A sliding stem carries electrodes that must stay centred to a few hundredths of a millimetre. Heights are from the top of the plate that holds its guide.

- Plate: 24.8 mm bore, 9.5 mm deep. Air vents start 15 mm from the axis and must stay open.
- Stem: ground to 13.97 mm, 22.5 mm stroke, greased.
- The electrode rims hang at -120.5 mm. Play may move them 0.05 mm at most.
- Bellows round the guide: 25.4 mm bore, from -10.5 to -97 mm at its longest. At least 60% of that length needs backing within 0.5 mm against sideways buckling. The folds give off about 10 W.
- A hub below rises to -72.5 mm.
- The drive nut's 21 mm flange stops on the guide at +4 mm, with about 510 N.
- -55 to 125 °C. Joined at 800 °C.

Length decides how well the rims stay centred. The guide reaches -72 mm, only 0.5 mm short of the rising hub, and is 76 mm long in all. With 0.03 mm of play the rims move 0.015 + 0.03 × 48.5 / 76 = 0.034 mm. Ending it at -50 mm would give 0.054 mm and miss the limit.

Phosphor bronze runs well on a steel stem, expands nearly as it does and carries heat up to the plate. The guide is turned, then the 14 mm bore is honed. Only a 12 mm land at each end touches the stem; between them the bore opens to 14.6 mm and holds grease.

The outside, 24.74 mm, suits a brazed joint in the plate and runs 0.33 mm from 71% of the bellows. A 2 mm nose radius leads it into the bellows. The 29 mm flange, 4 mm thick, takes the nut and clears the vents by 0.5 mm.

CAD program (CadQuery, mm):

```python
"""Guide."""

import cadquery as cq

EDGE = 0.3  # chamfer on turned edges
BRAZE_GAP = 0.06  # on the diameter, off the inner piece
BELLOWS_BORE = 25.4
GUIDE_D = BELLOWS_BORE - 0.6  # close under the folds: it keeps them from squirming and takes their heat
GUIDE_BORE, GUIDE_L, GUIDE_FLANGE_D, GUIDE_FLANGE_T, GUIDE_NOSE_R = 14, 72, 29, 4, 2
LAND_L, CHAMBER_D, CHAMBER_RAMP = 12, 14.6, 1  # the stem runs on a land at each end, with grease between them

outside = GUIDE_D - BRAZE_GAP
low, high = LAND_L - GUIDE_L, GUIDE_FLANGE_T - LAND_L

chamber = (
    cq.Workplane("XZ")
    .polyline([
        (GUIDE_BORE / 2, low),
        (CHAMBER_D / 2, low + CHAMBER_RAMP),
        (CHAMBER_D / 2, high - CHAMBER_RAMP),
        (GUIDE_BORE / 2, high),
    ])
    .close()
    .revolve(360, (0, 0, 0), (0, 1, 0))
)

guide = (
    cq.Workplane("XY")
    .circle(GUIDE_FLANGE_D / 2)
    .extrude(GUIDE_FLANGE_T)
    .faces("<Z").workplane()
    .circle(outside / 2)
    .extrude(GUIDE_L)
    .faces("<Z").edges().fillet(GUIDE_NOSE_R)
    .faces(">Z").workplane().hole(GUIDE_BORE)
    .faces(">Z").edges().chamfer(EDGE)
    .faces("<Z").edges(cq.selectors.RadiusNthSelector(0)).chamfer(EDGE)
    .cut(chamber)
)

result = guide
```
